Eight cables and hoses cross behind the moving carriage of a robot's lift, and a fixed steel rail runs past them. They must never touch it.

- Datum: the carriage plate's back face, the edge of the window where the leads enter the arm (x = 0), and the middle of their row (z = 0).
- The leads lie in a flat row 77 mm wide, the thickest 13.5 mm. A 2 mm rubber edge strip lies under them at the window.
- They come in at x = 109 to 115 through a notch, 116 mm high and 24 mm deep, in the carriage's side plate.
- The rail spans x = 30 to 64. Its face is 24 mm behind the carriage plate.
- A runner block begins at z = -64.
- The carriage plate is 15 mm thick and has four M4 threads, at x = 21 and 95, z = -48 and 48.
- Speed 0.9 m/s; light load from the leads.
- 120 a year.

Only 24 mm lie between carriage and rail, and the leads with their edge strip need 15.5 mm of it. I make a channel that lies open side down on the carriage plate, 20 mm deep over all, so the rail passes 4 mm behind it.

Acetal is my choice because a knock against the rail then marks the guard and not the running face. It is sawn from plate and milled.

The channel is 84 mm wide for the 77 mm row and 17 mm deep, which leaves a 3 mm back. The block is 116 mm long, from the window to 1 mm beyond the side plate, and 108 mm high, so it enters the notch with 4 mm above and below and stays 10 mm off the runner block. The side walls are 12 mm thick to take four M4 screws right through, outside the leads.

The model, in build123d:

```python
"""Lead guard.

Here x = 0 is the middle of its length, 58 mm from the window's edge, and y is the brief's z.
The open side lies on the carriage plate at z = 0; the back faces the rail at z = -20.
"""

from build123d import *

def grid(x, y):
    """Four places, mirrored about both axes."""
    return [(i * x, j * y) for i in (-1, 1) for j in (-1, 1)]


CLEAR = {4: 4.5, 5: 5.5, 6: 6.6, 8: 9, 10: 11, 12: 13.5, 16: 17.5}
GUARD, GUARD_CHANNEL, GUARD_HOLES = (116, 108, 20), (84, 17), grid(37, 48)  # shuts the leads in from the side plate to the window, and passes the rail by 4
HANG = (Align.CENTER, Align.CENTER, Align.MAX)


def holes(spots, d):
    """Through holes along z."""
    with Locations(*spots):
        Hole(d / 2)


with BuildPart() as guard:
    Box(*GUARD, align=HANG)
    Box(GUARD[0], *GUARD_CHANNEL, align=HANG, mode=Mode.SUBTRACT)
    holes(GUARD_HOLES, CLEAR[4])

result = guard.part
```
